- One of two parallel links that guide a sprung, driven wheel. It swings 7° up and down.
- Datum: the point midway between its two pivot lines, which are parallel and 140 mm apart.
- On each line it straddles a steel part 140 mm wide. From both sides of that part a shoulder screw stands out, 12 mm thick and 20 mm long under the head.
- Bronze bushes run on the screws: 18 mm outside, 12 long overall, with a flange 24 x 3 mm against the steel part.
- Loads at worst: 4.5 kN pull from line to line, and 3.1 kN along the pivot lines.
- Room: 18 mm above and below the plane of the pivots.
- Grit and water. 160 a year.

Two forks back to back make an H, which can be cut whole from 25 mm plate with no welds. After laser cutting, the forks are milled to width and the 18 mm bush bores reamed; two 6.6 mm holes hold the link on the mill.

Each fork opens to 146.5 mm: the 140 mm part, two 3 mm flanges and 0.25 mm of play at each. A leg of 16.5 mm then leaves 0.25 mm under the screw head.

The force along the pivots lands on one leg through its flange. Where the leg meets its 12 mm root radius, 3,100 N x 43 mm on 1,134 mm³ is 118 MPa. S355 gives a nearly threefold reserve there for kerb knocks. The bore leaves 3.5 mm of metal above and below the bush, where half the pull makes only about 20 MPa.

The model, in OpenSCAD:

```openscad
// Wishbone. An H between two pivot lines along x.

$fn = 96;

CLEAR_6 = 6.6;
UPRIGHT_WIDTH = 140;
WISHBONE = 140;
WISHBONE_T = 25;
PIVOT_LENGTH = 20;
BUSH = 18;
BUSH_FLANGE = 3;
END_PLAY = 0.25;
LEG = PIVOT_LENGTH - BUSH_FLANGE - 2 * END_PLAY;
FORK = UPRIGHT_WIDTH + 2 * (END_PLAY + BUSH_FLANGE);
FORK_BAR = 30;
FORK_ROOT = 12;
TOOLING = [-45, 45];  // two holes by which the wishbone is held on the mill
CORNER = 2;
eps = 0.1;

inner = FORK / 2;
outer = FORK / 2 + LEG;
end = (WISHBONE + FORK_BAR) / 2;

module outline() {
    intersection() {
        // the H, with rounded fork roots
        offset(r = -FORK_ROOT) offset(delta = FORK_ROOT)
            difference() {
                square([2 * outer, 2 * end], center = true);
                for (j = [-1, 1])
                    translate([0, j * (FORK_BAR / 2 + end)])
                        square([2 * inner, 2 * end], center = true);
            }
        // rounded outer corners
        offset(r = CORNER)
            square([2 * (outer - CORNER), 2 * (end - CORNER)], center = true);
    }
}

difference() {
    linear_extrude(WISHBONE_T, center = true) outline();

    // pivot bores
    for (j = [-1, 1])
        translate([0, j * WISHBONE / 2, 0])
            rotate([0, 90, 0])
                cylinder(d = BUSH, h = 2 * (outer + eps), center = true);

    // tooling holes
    for (x = TOOLING)
        translate([x, 0, 0])
            cylinder(d = CLEAR_6, h = WISHBONE_T + 2 * eps, center = true);
}
```
